Design the cover that closes the top of a field robot's welded tub against rain. Ten a year.

Datum: middle of the tub, x across, y along.
- It rests on the side walls and the bars inside them, x = ±190 to ±210. Rails that carry about 24 kg of frame, tower and arm lie on top there. Their M5 screws pass through to threads below, at x = ±200, y = −215, 30 and 215.
- Cross rails on top need M5 threads at x = ±140, y = ±276.
- The end panels' edges reach in to y = ±290.7. From there they slope down and outward. A bought lip seal, stuck under each end edge of this cover, presses against their undersides; it needs a flat strip 8 mm wide.
- A gasketed lid covers a 328 × 172 mm opening in the middle. It takes M4 screws at x = ±175 and ±58.3, y = ±97, and at x = ±175, y = 0.
- M16 cable glands: (−150, −235), (±15, 172).
- A small plate stands 23 mm above, on M3 screws at x = −110 and −62, y = −245 and −150.

Nobody can reach underneath once it is fitted.

The rails clamp this cover onto the walls, so their load only squeezes it. It needs no folds, and a flat 1.9 mm sheet of 5052-H32 is enough, laser-cut and powder-coated.

It measures 420 × 580.2 mm: flush with the walls, and about half a millimetre short of each end panel. Rain would run through that slot, so the lip seals must be stuck on before the cover is fitted; the M5 nuts' 8.7 mm bodies leave them 9.7 mm of flat sheet. The opening has 10 mm corner radii.

Screws come from above and no spanner gets below, so the threads must stay in the sheet. An M4 thread cut in 1.9 mm has under three turns. I therefore make holes for self-clinching nuts: four of 6.4 mm for M5 and ten of 5.4 mm for the lid's M4. Four 4.2 mm holes take pressed-in stand-offs for the small plate. The rails' own screws pass through 6.2 mm holes, which leave room for the welded tub's tolerances, and the glands get 16.3 mm.

The sheet is too large for our tumbler, so its outline and opening are brushed to a 0.3 mm edge break before the holes' nuts go in.

The model, in FreeCAD:

```python
"""Top cover."""

import FreeCAD as App
import Part
from FreeCAD import Vector

SKIN = 1.9
WIDE = {4: 5.3, 5: 6.2, 8: 10}  # clearance holes between folded or welded pieces
CLINCH = {3: (4.2, 6.3, 1.5), 4: (5.4, 7.9, 2), 5: (6.4, 8.7, 2), 6: (8.7, 11, 4)}  # shank, body and height of self-clinching nuts
STANDOFF_D = 4.2
PROFILE = 20
GLAND_HOLE = 16.3
EDGE_BREAK = 0.3  # cut edges of pieces too large for the tumbler are brushed to this at the bench, sheets before they are folded
HALF = 210
TOP_Y = 292
WINDOW = (328, 172)
LID_SCREWS = (175, 97)
GLAND_AT = (-150, -235)
RISERS = [(-15, 172), (15, 172)]
RAIL_X = HALF - PROFILE / 2
RAIL_Y = 276
RAIL_SCREWS_Y = (-215, 30, 215)
END_RAIL_SCREW = 140
HUB_PLATE_AT = (-86, -183)
HUB_POSTS = [(HUB_PLATE_AT[0] + x, HUB_PLATE_AT[1] + y) for x in (-24, 24) for y in (-62, 33)]


def grid(xs, ys):
    return [(x, y) for x in xs for y in ys]


def pair(v):
    return (-v, v)


def plain(d, points, depth):
    return [Part.makeCylinder(d / 2, depth, Vector(x, y, 0)) for x, y in points]


def brush(sheet, t):
    """Breaks the edges where the cut faces of the sheet being built, t thick, meet its two sides."""
    return sheet.makeChamfer(EDGE_BREAK, [e for e in sheet.Edges if abs(e.Length - t) > 0.01])


TOP_RAIL_NUTS = plain(CLINCH[5][0], grid(pair(END_RAIL_SCREW), pair(RAIL_Y)), SKIN)
LID_SPOTS = grid([LID_SCREWS[0] * k / 3 for k in (-3, -1, 1, 3)], pair(LID_SCREWS[1])) + grid(pair(LID_SCREWS[0]), [0])
TOP_LID_NUTS = plain(CLINCH[4][0], LID_SPOTS, SKIN)
TOP_GLANDS = plain(GLAND_HOLE, [GLAND_AT, *RISERS], SKIN)
TOP_HUB_POSTS = plain(STANDOFF_D, HUB_POSTS, SKIN)
TOP_COVER_HOLES = [
    *TOP_RAIL_NUTS,
    *TOP_LID_NUTS,
    *TOP_HUB_POSTS,
    *plain(WIDE[5], grid(pair(RAIL_X), RAIL_SCREWS_Y), SKIN),
    *TOP_GLANDS,
]
brushed = True

width, length = 2 * HALF, 2 * (TOP_Y - SKIN)
cover = Part.makeBox(width, length, SKIN, Vector(-width / 2, -length / 2, 0))
window = Part.makeBox(*WINDOW, SKIN, Vector(-WINDOW[0] / 2, -WINDOW[1] / 2, 0))
window = window.makeFillet(10, [e for e in window.Edges if abs(e.Length - SKIN) < 0.01])
cover = cover.cut(window).Solids[0]
if brushed:
    cover = brush(cover, SKIN)
cover = cover.cut(TOP_COVER_HOLES)

result = cover
Part.show(result)
```
